A drone's 50 litre spray tank is lowered by hand onto two box beams and rests on them by its shoulders. At each end of each shoulder something must guide it down and then keep it from sliding along the beam. That is four places, 4,000 pieces a year.

Take as datum a station on the beam's inner face, at mid height. The beam's top is 40 mm above it, and a 5 mm rubber seat lies on that. Two M5 screws arrive through the beam, 28 mm up, at 12 and 48 mm from the datum on the side away from the tank. Their far ends can't be reached with a spanner once the tank bay is fitted out. At 57 mm up, the tank's end wall stands about 10 mm from the datum.

A full tank weighs 58 kg; allow 5 g along the beam, shared by two stops. Expect spray and daily washing.

Each stop takes 58 x 9.81 x 5 / 2 = 1,420 N in the plane of the beam's face, so a flat plate loaded edgewise is enough. It is 6 mm 6061-T6, laser-cut, then drilled and tapped in a jig, tumbled and anodised.

A foot 68 mm long lies against the beam and takes both screws in M5 threads, which does away with nuts. From it a horn rises 26 mm above the beam. The horn narrows from 24 mm at its foot to 9 at the top, so a tank that comes down a little off its place is led in.

Even with the whole force at the tip, 1,420 N x 26 mm on 576 mm³ is 64 MPa at the horn's foot. The plate works hardest at the first screw, 38 mm below the tip: there 1,420 N x 38 mm on 300 mm³, which is the foot's 6 x 19 mm less the M5 hole, is 180 MPa. 6061-T6 yields at 240, so it holds. Corners are rounded by 3 mm. The plate is the same from both faces, so one piece fits all four places.

The model, in build123d:

```python
"""Tank stop. x runs along the beam, away from the tank, and y up; the origin is at the plate's mid thickness, 3 mm off the beam's inner face."""

from collections import namedtuple
from build123d import *

SIDE_H = 80
SIDE_BOLT = 28
STOP_T = 6
STOP_SCREWS = (12, 48)
STOP_HORN = (12, 4.5, 66)


def facing(point, way, across=None):
    """A place whose z points along way."""
    return Location(Plane(point, x_dir=across, z_dir=way))


def outline(points, radius=0, on=Plane.XY):
    """A polygon on a plane, its corners rounded."""
    with BuildSketch() as sketch:
        turn = sum(a[0] * b[1] - b[0] * a[1] for a, b in zip(points, [*points[1:], points[0]]))
        Polygon(*(points if turn > 0 else points[::-1]), align=None)
        if radius:
            fillet(sketch.vertices(), radius)
    return on * sketch.sketch.face()


def turned(profile, at=Location()):
    """A solid of revolution about z through (radius, z) points."""
    return at * Solid.revolve(outline(profile, on=Plane.XZ), 360, Axis.Z)


Bore = namedtuple("Bore", "at along d depth kind blind")
G_EIGHTH, G_QUARTER = 9.73, 13.16  # pipe threads G1/8 and G1/4, ISO 228
PITCH = {3: 0.5, 4: 0.7, 5: 0.8, 6: 1, 8: 1.25, G_EIGHTH: 0.907, G_QUARTER: 1.337}
TAP_DRILL = {3: 2.5, 4: 3.3, 5: 4.2, 6: 5, 8: 6.8, G_EIGHTH: 8.8, G_QUARTER: 11.8}
Z = Vector(0, 0, 1)


def bores(points, along, d, depth, kind="drill", blind=False):
    return [Bore(Vector(p), Vector(along).normalized(), d, depth, kind, blind) for p in points]


def drilled_depth(hole):
    return hole.depth + (3 * PITCH[hole.d] if hole.kind == "tap" and hole.blind else 0)


def drill(holes):
    """Cuts the holes in the piece that is being built."""
    tools = []
    for hole in holes:
        r, deep = hole.d / 2, drilled_depth(hole)
        core = TAP_DRILL[hole.d] / 2 if hole.kind == "tap" else r
        step = [(core, hole.depth), (core, deep)] if deep > hole.depth else []
        tools.append(turned([(0, -0.5), (r, -0.5), (r, hole.depth), *step, (0, deep + core * 0.6 * hole.blind)], facing(hole.at, hole.along)))
    for kind in dict.fromkeys(hole.kind for hole in holes):
        add([tool for tool, hole in zip(tools, holes) if hole.kind == kind], mode=Mode.SUBTRACT)


STOP_HOLES = bores([(y, SIDE_BOLT, STOP_T / 2) for y in STOP_SCREWS], -Z, 5, STOP_T + 0.5, "tap")


def stop_face():
    """A foot along the side beam, and a tapered horn that leads the tank onto its seats."""
    foot, (base, tip, top), end = SIDE_BOLT - 7, STOP_HORN, STOP_SCREWS[1] + 8
    return outline([(-base, foot), (end, foot), (end, SIDE_H / 2), (base, SIDE_H / 2), (tip, top), (-tip, top), (-base, SIDE_H / 2)], 3)


with BuildPart() as stop:
    extrude(stop_face(), STOP_T / 2, both=True)
    drill(STOP_HOLES)

result = stop.part
```
